The thin ABS covers of a driverless forklift need fixing points on their inner faces, six per truck and 1,200 a year, indoors. Four of them meet a 12 mm steel wall, through which a 5.5 x 25 mm self-tapping screw enters with its axis 30 mm from the cover's inner face; the other two each carry a 20 mm round magnet, centred on the same 30 mm line. Someone tugging at a cover may load one point with 50 N, across its length, and nothing may show on the outside.

Nothing may show outside, so the block is glued on. ABS bonds well to an ABS cover, and both expand alike. One shape serves all six places, sawn from bar with a single drilled hole; a mould would gain nothing on so plain a piece.

The block is 42 mm long: the magnet, centred at 30 mm, ends at 40. Its width of 25 mm carries the 20 mm magnet with a margin. The screw passes 12 mm of steel and enters 13 mm, so a thickness of 20 mm keeps its point inside.

The 4.1 mm pilot hole lets the screw cut its own thread, with about 10 mm of plastic around it. A tug of 50 N at 30 mm bends the glued face, 25 x 20 mm, with 1.5 N m, or 0.9 MPa, which is little for such a joint.

The part in FreeCAD (millimetres):

```python
"""Cover block."""

import FreeCAD as App
import Part
from FreeCAD import Vector

BLOCK_L = 42
BLOCK_W = 25
BLOCK_T = 20
BLOCK_EYE = 30
BLOCK_PILOT = 4.1

block = Part.makeBox(BLOCK_W, BLOCK_T, BLOCK_L, Vector(-BLOCK_W / 2, -BLOCK_T / 2, 0))
pilot = Part.makeCylinder(BLOCK_PILOT / 2, BLOCK_T, Vector(0, -BLOCK_T / 2, BLOCK_EYE), Vector(0, 1, 0))

result = block.cut(pilot)
Part.show(result)
```
